- Holds the outer ring of a robot's forearm bearing in the elbow casting, and carries the seal that closes the gear room.
- Positions are along the roll axis.
- Bearing outer ring: 150 mm outside, end face at 260. It must be pressed firmly.
- Casting: end face at 262, bore 150 mm with an O-ring recess round its mouth, twelve M5 taps evenly spaced on a 166 mm circle, the first 15° from the horizontal.
- Lip seal: 120 × 140 × 8 mm, on a 120 mm spindle.
- The forearm, 120 mm round at its root, starts at 284 and turns past. It is already in place when this part is screwed down.
- A 3 mm gauge blade must find the joint's zero on the right-hand side.
- Bending through the bearing: at most 1,250 N m.
- Yearly need: 1,500.

This is a ring with a spigot, turned from 6061-T6 tube and painted. The spigot enters the casting's bore and presses the bearing between 134 and 150 mm diameter. The flange stops 0.2 mm short of the casting, so the screws load the bearing and not the casting's face. The O-ring in the casting closes that gap.

The front has a 140 mm seat, 8 mm deep, for the seal. A shoulder behind it stops the seal.

The flange is 180 mm across and ends at 278, 6 mm from the forearm. The screws lie outside the forearm's root, where a key can reach them, and their heads are sunk 6 mm so that none stands out into the gap. Bending adds 4 × 1,250 / (12 × 0.166) = 2.5 kN to the most loaded screw.

A radial notch, 3 mm wide and 2 mm deep, takes the gauge blade.

The model, in CadQuery:

```python
"""J4 retainer. Z runs along the roll axis toward the forearm, and Y up; -X is the right-hand side, seen from the elbow."""

import cadquery as cq

CLEAR = {3: 3.4, 4: 4.5, 5: 5.5, 6: 6.6, 8: 9, 10: 11, 12: 13.5, 16: 18, 20: 22}
LEAD_IN = 0.5
NIP = 0.2  # the gap that stays open beside a clamped bearing ring, so that the screws press the ring itself
MARK_W, MARK_DEPTH = 3, 2
J4_BEARING = (100, 150, 20)
BEARING_FACE = 262
J4_RACE = (240, 240 + J4_BEARING[2])
# (radius, height), with the square outside edges chamfered
J4_RETAINER = [
    (67, J4_RACE[1] + LEAD_IN),
    (67 + LEAD_IN, J4_RACE[1]),
    (74.98 - LEAD_IN, J4_RACE[1]),
    (74.98, J4_RACE[1] + LEAD_IN),
    (74.98, BEARING_FACE + NIP),
    (90 - LEAD_IN, BEARING_FACE + NIP),
    (90, BEARING_FACE + NIP + LEAD_IN),
    (90, 276.5),
    (88.5, 278),
    (70 + LEAD_IN, 278),
    (70, 278 - LEAD_IN),
    (70, 270),
    (67 + LEAD_IN, 270),
    (67, 270 - LEAD_IN),
]
J4_MARK = (74, 93)  # a zero notch in a joint's face; at zero a gauge blade slips into it and its mate across the joint

retainer = cq.Workplane("XZ").polyline(J4_RETAINER).close().revolve(360, (0, 0, 0), (0, 1, 0))

notch = (
    cq.Workplane("XY", origin=(0, 0, 278))
    .center(-(J4_MARK[0] + J4_MARK[1]) / 2, 0)
    .slot2D(J4_MARK[1] - J4_MARK[0] + MARK_W, MARK_W)
    .extrude(MARK_DEPTH, both=True)
)
retainer = retainer.cut(notch)

result = (
    retainer.copyWorkplane(cq.Workplane("XY", origin=(0, 0, 278)))
    .polarArray(166 / 2, 15, 360, 12)
    .cboreHole(CLEAR[5], 9.5, 6)
)
```
